- Hinge pin on which the body of a small tug tilts about its frame, by 28 degrees, a few hundred times a season.
- Measured from the middle, each side: a frame plate with a bronze bush, 12.03 mm bore, from 69.5 to 77.5 mm; then a body side plate with a 12 mm hole, from 78 to 82 mm.
- Up to 2500 N across the pin, shared by the two sides.
- Outside each side plate, a removable box leaves a slot 22 mm wide and 5.5 mm deep.
- It must come out for service without a press.
- Wet grass and rain, no regular greasing; 50 a year.

Each side passes 1250 N from bush to side plate, with 6.5 mm between their centres. That bends the pin with 8 N m, or 48 MPa at 12 mm, so a free-cutting stainless such as 303 is strong enough and needs no plating that would wear off in the bush.

I use one through pin of bright bar, ground to 11.96 mm so that it slides through all four holes by hand. Its length is 171.6 mm.

A groove near each end, 10 mm in diameter and 1.3 mm wide, takes a snap-on E-clip. The grooves begin 0.3 mm outside the side plates, so the clips don't squeeze the body. The ends stand 3.8 mm proud and the clips are about 20 mm across, so both fit the slot in the box. Chamfered ends help the pin find the second bush.

The part in OpenSCAD (millimetres):

```openscad
// Pivot pin.

$fn = 96;

BODY_X = 82;
CLIP_X = BODY_X + 0.3;

function both_ends(half) =
    let (last = len(half) - 1)
    [
        [0, -half[last][1]],
        for (i = [last:-1:0]) [half[i][0], -half[i][1]],
        for (p = half) p,
        [0, half[last][1]]
    ];

// Half a 12 mm pin, with its groove for DIN 6799 10.
function pin_half(clip) = [
    [5.98, clip],
    [5, clip],
    [5, clip + 1.3],
    [5.98, clip + 1.3],
    [5.98, clip + 3],
    [5.5, clip + 3.5]
];

points = both_ends(pin_half(CLIP_X));

rotate_extrude()
    polygon(points);
```
